The iron base of a swivelling vise has a circular slot in which two loose nuts slide. They are put in through a round window in the slot's floor, and this part closes it. Heights are from the base's underside, which lies on the machine table.

- Window: counterbore 54 mm in diameter, 2.5 mm deep, then a thread M48 x 1.5 up to 11 mm.
- Slot floor at 12 mm, left as cast and up to 0.8 mm high or low. Round the window it slopes down 1 mm at 15 degrees.
- The nuts, 45 mm long, must slide across without catching. They bring only their own weight.
- Nothing may touch the table.
- It is removed from below to clean out chips, in a shop with ordinary hand tools.
- Wet with coolant.
- 1,000 a year.

With almost no load, ease of machining and resistance to coolant decide the material: free-cutting steel 11SMnPb30, turned from bar and zinc plated.

A collar, 53 mm across and 2 mm thick, stops against the counterbore and so sets the height. It stays 0.5 mm inside the underside. From the collar's seat to the top is 9.5 mm, which brings the top to the floor's nominal 12 mm.

The floor can be off by 0.8 mm, so the top edge slopes down 1 mm at 15 degrees, like the iron round it. A nut then rides up a ramp whichever side is higher.

A relief 2.65 mm wide beside the collar gives the threading tool room to run out and lets the collar seat. The plug turns with a 10 mm hexagon key. The socket is 6 mm deep, and its pilot hole stops 2.6 mm short of the top, so the slot's floor stays closed.

The part in FreeCAD (millimetres):

```python
"""Window plug. z = 0 is the face of the collar that seats in the body."""

import FreeCAD as App
import Part
from FreeCAD import Vector
from math import cos, radians, sin, tan

HEIGHT = 42
SLOT_DEPTH = 30
PLUG_THREAD = 48
PLUG_ROOT_D = 45.7
PLUG_RELIEF_W = 2.65
COLLAR_D = 53
COLLAR_H = 2
COLLAR_SEAT_Z = 2.5
COLLAR_CHAMFER = 0.3
PLUG_SOCKET_AF, PLUG_SOCKET_DEPTH, PILOT_D, PILOT_DEPTH, PILOT_ANGLE = 10, 6, 10.2, 7, 140
RAMP_H, RAMP_ANGLE = 1, 15  # on plug and floor, so that a nut meets no step where the floor is cast high or low
FLOOR_Z = HEIGHT - SLOT_DEPTH
PLUG_H = FLOOR_Z - COLLAR_SEAT_Z
RAMP_L = RAMP_H / tan(radians(RAMP_ANGLE))
PLUG_CHAMFER, PILOT_POINT = (PLUG_THREAD - PLUG_ROOT_D) / 2, PILOT_D / 2 / tan(radians(PILOT_ANGLE / 2))

collar, crest, root = COLLAR_D / 2, PLUG_THREAD / 2, PLUG_ROOT_D / 2
profile = [
    (0, -COLLAR_H), (collar - COLLAR_CHAMFER, -COLLAR_H), (collar, COLLAR_CHAMFER - COLLAR_H), (collar, 0),
    (root, 0), (root, PLUG_RELIEF_W), (crest, PLUG_RELIEF_W), (crest, PLUG_H - RAMP_H - PLUG_CHAMFER),
    (root, PLUG_H - RAMP_H), (root - RAMP_L, PLUG_H), (0, PLUG_H), (0, -COLLAR_H),
]
plug = Part.Face(Part.makePolygon([Vector(x, 0, z) for x, z in profile]))
plug = plug.revolve(Vector(0, 0, 0), Vector(0, 0, 1), 360)

plug = plug.cut(Part.makeCylinder(PILOT_D / 2, PILOT_DEPTH, Vector(0, 0, -COLLAR_H)))
plug = plug.cut(Part.makeCone(PILOT_D / 2, 0, PILOT_POINT, Vector(0, 0, PILOT_DEPTH - COLLAR_H)))

socket_r = PLUG_SOCKET_AF / 2 / cos(radians(30))
corners = [Vector(socket_r * cos(radians(a)), socket_r * sin(radians(a)), -COLLAR_H) for a in range(0, 360, 60)]
socket = Part.Face(Part.makePolygon(corners + corners[:1])).extrude(Vector(0, 0, PLUG_SOCKET_DEPTH))
plug = plug.cut(socket)

result = plug
Part.show(result)
```
